The carrier takes the torque of three planet gears, 16 N m at peak, to the leg lever of a powered hip joint, and 10,000 are made a year. Levels are along the hip axis: it turns in a bearing of 40 mm bore between levels 1 and 8. The planets, 12.3 mm in tip radius, run from level 9 to 15 on 6 mm pins, 14 mm long, at 0, 120 and 240° on radius 15; a plate 2 mm thick at level 15.2 holds the pins' far ends, and the sun gear ends at level 8.9. The lever bears on level 1 with a 20 mm centring bore 4.8 mm deep, six M3 screws at 30, 90 and so on to 330° and a 3 mm dowel at 180°, all on radius 15. A 6 × 2.5 mm magnet on the axis must face an inboard sensor, with its end at level −7.

Each pin passes on 16 / (3 × 0.015) = 356 N. Pressed 5.6 mm deep into the body, it bears with 11 MPa on average, so 7075-T6 is strong enough and lighter than steel. Nearly everything is round the axis, so the carrier is turned and then drilled and milled.

A 43 mm flange stops the bearing's inner ring, and the lever closes the other side. Pilot and bearing seat are cut on one axis, which keeps the lever true.

Three 5.6 mm posts on radius 17 carry the plate. They stand midway between the planets and clear the teeth by about 1 mm. The pins rest on floors with 2.5 mm vents, so trapped air can escape as they are pressed in.

A 20 mm pocket under the sun saves weight and keeps the sun's end free. A 9 mm boss carries the magnet out to the sensor.

The part in build123d (millimetres):

```python
"""Planet carrier."""

import math
from build123d import *

PRESS = 0.03
LEAD_IN = 0.3
MODULE = 0.5
SUN_TEETH = 12
PLANET_TEETH = 48
PLANET_CIRCLE, PLANET_ANGLES = MODULE * (SUN_TEETH + PLANET_TEETH) / 2, (0, 120, 240)
BEARING_BORE = 40
BEARING_W = 7
BEARING_Z = 1
BEARING_GRIP = 0.01
SEAT_Z = BEARING_Z + BEARING_W
PIN_D = 6
PIN_L = 14
PIN_VENT = 2.5
CARRIER_FLANGE_D, CARRIER_FLANGE_Z, POST_CIRCLE, POST_D, POST_Z = 43, 8.8, 17, 5.6, 15.2
PILOT_D, PILOT_L, CARRIER_POCKET, CARRIER_POCKET_Z, CARRIER_CORE = 20, 3, 20, 2.5, 16
LEVER_CIRCLE, LEVER_SCREWS, LEVER_DOWEL, LEVER_DOWEL_D, DOWEL_L = 15, range(30, 360, 60), (180,), 3, 10
HIP_MAGNET_Z, MAGNET_BOSS_D, MAGNET_PROUD = -7, 9, 0.2
PLATE_T = 2
POST_ANGLES = (60, 180, 300)
PIN_Z = POST_Z + PLATE_T - PIN_L
SENSOR_MAGNET_D = 6
SENSOR_MAGNET_T = 2.5
LEVER_POCKET_Z = -3.8


def polar(radius, angle):
    return radius * math.cos(math.radians(angle)), radius * math.sin(math.radians(angle))


def tan(angle):
    return math.tan(math.radians(angle))


def rounded_wire(corners, closed=True):
    """Straight lines through corners (x, y) or (x, y, radius)."""
    points, turns = [Vector(*c[:2]) for c in corners], []
    for k, (p, corner) in enumerate(zip(points, corners)):
        if len(corner) < 3 or not corner[2]:
            turns.append([p])
            continue
        back, on = (points[k - 1] - p).normalized(), (points[(k + 1) % len(points)] - p).normalized()
        half = math.radians(back.get_angle(on)) / 2
        leg = corner[2] / math.tan(half)
        turns.append([p + back * leg, p + (back + on).normalized() * corner[2] * (1 / math.sin(half) - 1), p + on * leg])
    lines = [Edge.make_line(a[-1], b[0]) for a, b in zip(turns, turns[1:] + turns[:closed]) if (a[-1] - b[0]).length > 1e-5]
    return Wire(lines + [Edge.make_three_point_arc(*turn) for turn in turns if len(turn) == 3])


def rounded_face(corners):
    face = Face(rounded_wire(corners))
    return face if face.normal_at().Z > 0 else -face


def pegs(places, d, start, end, draft=0.0, plane=Plane.XY):
    """Round bosses or holes, d across at the start, that narrow by the draft toward their end."""
    top, frames = d / 2 - abs(end - start) * tan(draft), [plane * Pos(x, y, start) * Rot(180 * (end < start), 0, 0) for x, y in places]
    return [frame * (Solid.make_cone(d / 2, top, abs(end - start)) if draft else Solid.make_cylinder(d / 2, abs(end - start))) for frame in frames]


def turned(profile):
    """A body of revolution about z from corners (radius, z) or (radius, z, fillet)."""
    with BuildPart() as body:
        revolve(Plane.XZ * rounded_face(profile), axis=Axis.Z)
    return body.part


def round_axis(radius, angles):
    return [polar(radius, a) for a in angles]


def bores(places, d, start, end):
    """Drilled holes with the drill's point beyond their end."""
    way = math.copysign(1, end - start)
    drill = turned([(0, start), (d / 2, start), (d / 2, end), (0, end + way * 0.18 * d)])
    return [Pos(x, y) * drill for x, y in places]


def lead_ins(places, d, mouth, way, plane=Plane.XY):
    """Chamfers at the mouths of holes that run on in that way."""
    return pegs(places, d + 2 * LEAD_IN, mouth, mouth + 2 * way * LEAD_IN, 45, plane)


MAGNET_BOSS_Z, MAGNET_SEAT, DOWEL_FLOOR = HIP_MAGNET_Z + MAGNET_PROUD, SENSOR_MAGNET_D + 0.05, LEVER_POCKET_Z + DOWEL_L + 0.6


def carrier_profile():
    """From the boss that holds the hip encoder's magnet, over pilot and bearing seat, to the flange."""
    pilot, seat, low, boss = PILOT_D / 2 - 0.01, (BEARING_BORE + BEARING_GRIP) / 2, BEARING_Z - PILOT_L, MAGNET_BOSS_D / 2
    return [
        (0, MAGNET_BOSS_Z), (boss, MAGNET_BOSS_Z), (boss, low), (pilot - 0.4, low), (pilot, low + 0.4), (pilot, BEARING_Z), (seat - 0.4, BEARING_Z), (seat, BEARING_Z + 0.4), (seat, SEAT_Z),
        (CARRIER_FLANGE_D / 2, SEAT_Z), (CARRIER_FLANGE_D / 2, CARRIER_FLANGE_Z), (0, CARRIER_FLANGE_Z),
    ]


posts, pins, dowels = round_axis(POST_CIRCLE, POST_ANGLES), round_axis(PLANET_CIRCLE, PLANET_ANGLES), round_axis(LEVER_CIRCLE, LEVER_DOWEL)
with BuildPart() as carrier:
    add(turned(carrier_profile()))
    add(pegs(posts, POST_D, CARRIER_FLANGE_Z, POST_Z))
    add(pegs([(0, 0)], CARRIER_POCKET, CARRIER_FLANGE_Z, CARRIER_POCKET_Z) + pegs([(0, 0)], CARRIER_CORE, CARRIER_POCKET_Z, 0) + bores(posts, 2, POST_Z, POST_Z - 6), mode=Mode.SUBTRACT)
    add(pegs(pins, PIN_D - PRESS, PIN_Z, CARRIER_FLANGE_Z) + pegs(pins, PIN_VENT, BEARING_Z, PIN_Z), mode=Mode.SUBTRACT)  # the pins are pressed onto these floors
    add(lead_ins(pins, PIN_D - PRESS, CARRIER_FLANGE_Z, -1), mode=Mode.SUBTRACT)
    add(pegs(round_axis(LEVER_CIRCLE, LEVER_SCREWS), 3, BEARING_Z, CARRIER_FLANGE_Z), mode=Mode.SUBTRACT)
    add(bores(dowels, LEVER_DOWEL_D, BEARING_Z, DOWEL_FLOOR) + pegs([(0, 0)], MAGNET_SEAT, MAGNET_BOSS_Z, HIP_MAGNET_Z + SENSOR_MAGNET_T), mode=Mode.SUBTRACT)

result = carrier.part
```
